A small plug-in relay, made 300,000 times a year for -10 to 50 °C, needs one yoke to frame its magnet and carry flux from the core to the armature. With y and height z from the middle of the plug face, it rests on the base at z 4.5 mm, where an M2 screw comes up at y -6.85 mm between two 1.6 mm dowels 7.8 mm apart; it holds the core's 3 mm stub at z 16 mm, behind a 14.2 mm bobbin that starts at y -10.4 mm and straddles it with blocks 13.3 mm apart. A 1 mm thick armature rocks by 2.8° on its edge at y 4.2, z 24.7 mm, and a return spring, hooked behind y -7.3 mm and 2.8 mm above that edge, pulls with 2.65 N, to be adjusted after assembly.

Foot, back and leg are one strip of 1.2 mm soft steel, so the flux crosses no joint between core and hinge. It is stamped and bent, then annealed to carry flux easily and nickel-plated against rust. Back and leg are 13 mm wide, nearly all that the bobbin's blocks allow.

The foot narrows to 7.8 mm and is notched for the dowels. Plain sheet would give the M2 screw only three threads, so a drawn collar makes the hole 2 mm deep, for five.

The leg's end is the hinge. Two ears, 0.8 mm long, keep the armature in place and end within its thickness. The spring's anchor is a tongue bent up from the leg, with a 1.8 mm neck for the hook. Its root sees 2.65 x 3.4 / (2.4 x 1.2² / 6) = 16 MPa, so it stays where it is bent to. The tongue's window leaves 8.2 x 1.2 = 9.8 mm² of leg for the flux.

CAD program (FreeCAD, mm):

```python
"""Yoke. Foot, back and leg; the leg's end is the hinge, and the spring's anchor is bent up out of the leg."""

import FreeCAD as App
import Part
from FreeCAD import Vector

SIDES = (1, -1)
SCREW_Y = -6.85
SEAT_Z = 4.5
DOWEL_D = 1.6
SCREW_D = 2
YOKE_T, YOKE_W, YOKE_R, BACK_Y = 1.2, 13, 0.6, -11.6
FOOT_W, FOOT_Y, FOOT_TOP, COLLAR_H = 7.8, SCREW_Y + 3, 8.5, 0.8
COIL_Z = 16
POLE_Y = 4.2
HINGE_Z = 24.7
EAR_W, EAR_L = 1.8, 0.8
ANCHOR_W, ANCHOR_L, NECK_W = 2.4, 4.4, 1.8
ANCHOR_SLOT, ANCHOR_ROOT, ANCHOR_CUT, RELIEF = 1.2, -7.9, 7, 0.6
ANCHOR_Y = ANCHOR_ROOT + YOKE_R + YOKE_T
STUB_D = 3
BOBBIN_Y = BACK_Y + YOKE_T
SPRING_ARM = 2.8
TOL = 1e-5


def spring_anchor():
    """A tongue along y from the hinge's level, necked for the spring's hook."""
    tongue = Part.makeBox(ANCHOR_W, ANCHOR_L - YOKE_R, YOKE_T, Vector(-ANCHOR_W / 2, YOKE_R, 0))
    corners = [e for e in tongue.Edges
               if abs(e.Length - YOKE_T) < TOL and abs(e.CenterOfMass.y - ANCHOR_L) < TOL]
    tongue = tongue.makeFillet(0.6, corners)
    for s in SIDES:
        tongue = tongue.cut(Part.makeCylinder(0.7, YOKE_T, Vector(s * (NECK_W / 2 + 0.7), SPRING_ARM, 0)))
    return tongue


def anchor_window():
    width = ANCHOR_W + 2 * ANCHOR_SLOT
    window = Part.makeBox(width, ANCHOR_CUT + RELIEF, YOKE_T, Vector(-width / 2, -RELIEF, 0))
    window = window.makeFillet(0.5, [e for e in window.Edges if abs(e.Length - YOKE_T) < TOL])
    return window.cut(Part.makeBox(ANCHOR_W, RELIEF, YOKE_T, Vector(-ANCHOR_W / 2, -RELIEF, 0)))


leg_z = HINGE_Z - YOKE_T
profile = [
    (FOOT_Y, SEAT_Z), (BACK_Y, SEAT_Z), (BACK_Y, HINGE_Z), (POLE_Y + EAR_L, HINGE_Z),
    (POLE_Y + EAR_L, leg_z), (BOBBIN_Y, leg_z), (BOBBIN_Y, SEAT_Z + YOKE_T), (FOOT_Y, SEAT_Z + YOKE_T),
]
points = [Vector(-YOKE_W / 2, y, z) for y, z in profile]
yoke = Part.Face(Part.makePolygon(points + points[:1])).extrude(Vector(YOKE_W, 0, 0))
for y, radius in ((BACK_Y, YOKE_R + YOKE_T), (BOBBIN_Y, YOKE_R)):
    bends = [e for e in yoke.Edges
             if abs(e.CenterOfMass.x) < TOL and abs(e.CenterOfMass.y - y) < TOL]
    yoke = yoke.makeFillet(radius, bends)

for s in SIDES:
    side = Part.makeBox(YOKE_W, -BACK_Y, 2 * FOOT_TOP,
                        Vector(s * (FOOT_W + YOKE_W) / 2 - YOKE_W / 2, BACK_Y, -FOOT_TOP))
    side = side.makeFillet(1, [e for e in side.Edges if abs(e.Length + BACK_Y) < TOL])
    yoke = yoke.cut(side)

ear_gap = YOKE_W - 2 * EAR_W
yoke = yoke.cut(Part.makeBox(ear_gap, EAR_L, YOKE_T, Vector(-ear_gap / 2, POLE_Y, leg_z)))
yoke = yoke.cut(anchor_window().translated(Vector(0, ANCHOR_ROOT, leg_z)))

root = Part.Face(Part.makePolygon([
    Vector(-ANCHOR_W / 2, ANCHOR_ROOT, leg_z),
    Vector(-ANCHOR_W / 2, ANCHOR_ROOT, HINGE_Z),
    Vector(ANCHOR_W / 2, ANCHOR_ROOT, HINGE_Z),
    Vector(ANCHOR_W / 2, ANCHOR_ROOT, leg_z),
    Vector(-ANCHOR_W / 2, ANCHOR_ROOT, leg_z),
]))
bend = root.revolve(Vector(0, ANCHOR_ROOT, HINGE_Z + YOKE_R), Vector(1, 0, 0), 90)
upright = App.Placement(Vector(0, ANCHOR_Y, HINGE_Z), App.Rotation(Vector(1, 0, 0), 90))
yoke = yoke.fuse(bend).fuse(spring_anchor().transformed(upright.toMatrix())).removeSplitter()

yoke = yoke.cut(Part.makeCylinder(STUB_D / 2, YOKE_T, Vector(0, BACK_Y, COIL_Z), Vector(0, 1, 0)))
for s in SIDES:  # notches for the base's dowels
    yoke = yoke.cut(Part.makeCylinder(DOWEL_D / 2, YOKE_T, Vector(s * FOOT_W / 2, SCREW_Y, SEAT_Z)))

# drawn collar, tapped M2
screw = Vector(0, SCREW_Y, SEAT_Z)
yoke = yoke.fuse(Part.makeCylinder((SCREW_D + YOKE_T) / 2, YOKE_T + COLLAR_H, screw)).removeSplitter()
yoke = yoke.cut(Part.makeCylinder(SCREW_D / 2, YOKE_T + COLLAR_H, screw))

result = yoke.removeSplitter()
Part.show(result)
```
